This is the middle gear of a toy's reduction drive, turning at about 625 rpm in silicone grease. Distances along the axis count from the gearbox's middle plane. It is driven by a 10-tooth acetal pinion of module 0.5, 10.5 mm away, whose teeth span 4.2 to 7.9 mm, at a ratio of 10:32. It drives an acetal wheel of 40 teeth, module 0.5, 12.5 mm away, which spans 8.0 to 9.8 mm. With the motor stalled it carries 1.6 mN m at most. It turns together with a 2 × 35 mm steel pin that runs in the housing and is located endwise there; the housing's boss begins at 11.0 mm. Output is 100,000 sets a year.

Both mates are acetal, so I mould this gear in nylon (PA6): unlike plastics wear better together. Wheel and pinion are one piece, which leaves no joint between them to slip.

- The wheel has 32 teeth and is 1.8 mm wide, from 5.2 to 7.0 mm, well inside its driver's teeth.
- The pinion has 10 teeth and is 3.7 mm wide. It ends at 10.7 mm, beyond the driven wheel and 0.3 mm short of the boss.
- Tooth load is only 1.6 N mm / 2.5 mm = 0.64 N, so strength sets no size here.
- Ten teeth would be undercut. The pinion is shifted outward by 0.3 module, and the wheel inward for its own mate.
- Three ribs in the bore grip the pin with 0.1 mm of interference over 4.9 of its 5.5 mm. The pin then locates the gear, and no spacer is needed.
- A shallow ring thins the web to 1.2 mm.

The part in CadQuery (millimetres):

```python
"""Second gear. Its own z = 0 is the wheel's flat face, 5.2 mm from the gearbox's middle plane, and z runs on toward the pinion."""

from math import acos, cos, degrees, pi, radians, sin, tan
import cadquery as cq


def polar(length, angle):
    return (length * cos(radians(angle)), length * sin(radians(angle)))


WALL = 1.2
DRAFT = 1
SLOPE = tan(radians(DRAFT))
FIRM = 0.1  # a peg's interference in its socket's ribs, in small pieces that are pressed on for good
RIB_R, RIB_CLEAR = 1.2, 0.08  # a rib's crown, and the play of the socket between its ribs
LEAD_IN = 0.3
SECOND = (0.5, 10, 32)
THIRD = (0.5, 10, 40)
SHIFT, BACKLASH, ADDENDUM = 0.3, 0.2, 0.95  # in modules
GEAR_2_X = 5.2
GEAR_2_END = 10.7
FACE = 1.8
PINION_FACE = 3.7
PIN_D = 2
WEB_R = 4.5


def turned(profile):
    """A profile of (radius, height) revolved about the z axis."""
    return cq.Workplane("XZ").polyline(profile).close().revolve(360, (0, 0, 0), (0, 1, 0))


def teeth(module, count, z, shift=0.0, pressure=20):
    """The outline of an involute gear at height z, with a tooth on +x."""
    angle, pitch = radians(pressure), module * count / 2
    base, tip, root = pitch * cos(angle), pitch + module * (ADDENDUM + shift), pitch - module * (1.25 - shift)
    middle = (base + tip) / 2

    def flank(r, tooth, side):
        roll = acos(min(base / r, 1))
        half = (pi / 2 + 2 * shift * tan(angle)) / count - BACKLASH * module / 4 / pitch + tan(angle) - angle - tan(roll) + roll
        return polar(r, 360 * tooth / count + side * degrees(half))

    outline = cq.Workplane("XY", origin=(0, 0, z)).moveTo(*flank(root, 0, -1))
    for k in range(count):
        if k:
            outline = outline.lineTo(*flank(root, k, -1))
        outline = (
            outline.lineTo(*flank(base, k, -1))
            .threePointArc(flank(middle, k, -1), flank(tip, k, -1))
            .lineTo(*flank(tip, k, 1))
            .threePointArc(flank(middle, k, 1), flank(base, k, 1))
            .lineTo(*flank(root, k, 1))
        )
    return outline.close()


def wheel_disc(stage, face):
    """A toothed wheel on z = 0, its web thinned from the hub's side."""
    rim = stage[0] * (stage[2] / 2 - 4)
    web = turned([(WEB_R, face), (WEB_R + 0.2, WALL), (rim - 0.2, WALL), (rim, face)])
    return teeth(stage[0], stage[2], 0, -SHIFT).extrude(face).cut(web)


def ribbed(size, depth, tight):
    # A drafted socket from z = 0 for a round peg of that size. Three broad ribs guide the peg
    # and grip it, and the wall flexes between them
    r, rib_r = (size + RIB_CLEAR) / 2, min(RIB_R, size / 3)
    mouth, land = r + depth * SLOPE, 2 * LEAD_IN
    core_pin = turned([(0, -0.1), (mouth + 0.3, -0.1), (mouth, 0.2), (r, depth), (0, depth)])
    rib = turned(
        [(0, LEAD_IN), (rib_r - (tight + RIB_CLEAR) / 2, LEAD_IN), (rib_r, land), (rib_r, depth + 1), (0, depth + 1)]
    )
    for k in range(3):
        x, y = polar((size - tight) / 2 + rib_r, 30 + k * 120)
        core_pin = core_pin.cut(rib.translate((x, y, 0)))
    return core_pin


wheel = SECOND
pinion = THIRD
length = GEAR_2_END - GEAR_2_X

# a wheel with the next stage's pinion on it
gear = (
    wheel_disc(wheel, FACE)
    .union(teeth(pinion[0], pinion[1], FACE, SHIFT).extrude(PINION_FACE))
    .cut(ribbed(PIN_D, length, FIRM))
)

result = gear
```
